A 5.2 kg laboratory pump is carried by one hand, and we need the handle for its roof. The roof is 1.2 mm sheet with a 1.5 mm backing plate beneath. Both have two 5.5 mm holes, 76 mm apart, and fixings can be reached only from below. The handle must take an upward pull of 200 N at its middle. It is wiped often with 70% ethanol, so it should have no crevices. The finished pump may be 260 mm high, and its roof is at 200. We need 2,000 a year.

A single bent rod has no joints to trap dirt. I use 9 mm 304 rod, polished, with two bends of 10 mm centre-line radius and straight legs on the 76 mm hole pitch.

Treated as a bar resting on its legs, it sees 200 x 76 / 4 = 3,800 N mm. Over a section modulus of 71.6 mm³ that is 53 MPa, so stiffness in the hand and room for a thread set the diameter, not strength.

Each leg is drilled 11 mm deep and tapped M5, leaving 2 mm of wall. A 10 mm screw through the 2.7 mm stack engages 7.3 mm.

The bar's centre is 27 mm above the roof, which gives 22.5 mm under it for fingers and a total height of 231.5. The 67 mm between the legs suits three fingers; the hole pitch sets that.

CAD program (OpenSCAD, mm):

```openscad
// Handle.

$fn = 96;

HANDLE_D = 9;
HANDLE_H = 27;
HANDLE_R = 10;
HANDLE_Y = [77, 153];
HANDLE_TAP = 11;

span = HANDLE_Y[1] - HANDLE_Y[0];
eps = 0.01;

module leg() {
    cylinder(d = HANDLE_D, h = HANDLE_H - HANDLE_R + eps);
}

module bend() {
    rotate([90, 0, 90])
        rotate_extrude(angle = 90)
            translate([HANDLE_R, 0])
                circle(d = HANDLE_D);
}

module grip() {
    translate([0, HANDLE_R - eps, HANDLE_H])
        rotate([-90, 0, 0])
            cylinder(d = HANDLE_D, h = span - 2 * HANDLE_R + 2 * eps);
}

module handle() {
    difference() {
        union() {
            for (y = [0, span])
                translate([0, y, 0])
                    leg();
            translate([0, HANDLE_R, HANDLE_H - HANDLE_R])
                mirror([0, 1, 0])
                    bend();
            translate([0, span - HANDLE_R, HANDLE_H - HANDLE_R])
                bend();
            grip();
        }
        for (y = [0, span])
            translate([0, y, -eps])
                cylinder(r = 2.5, h = HANDLE_TAP + eps);  // M5
    }
}

handle();
```
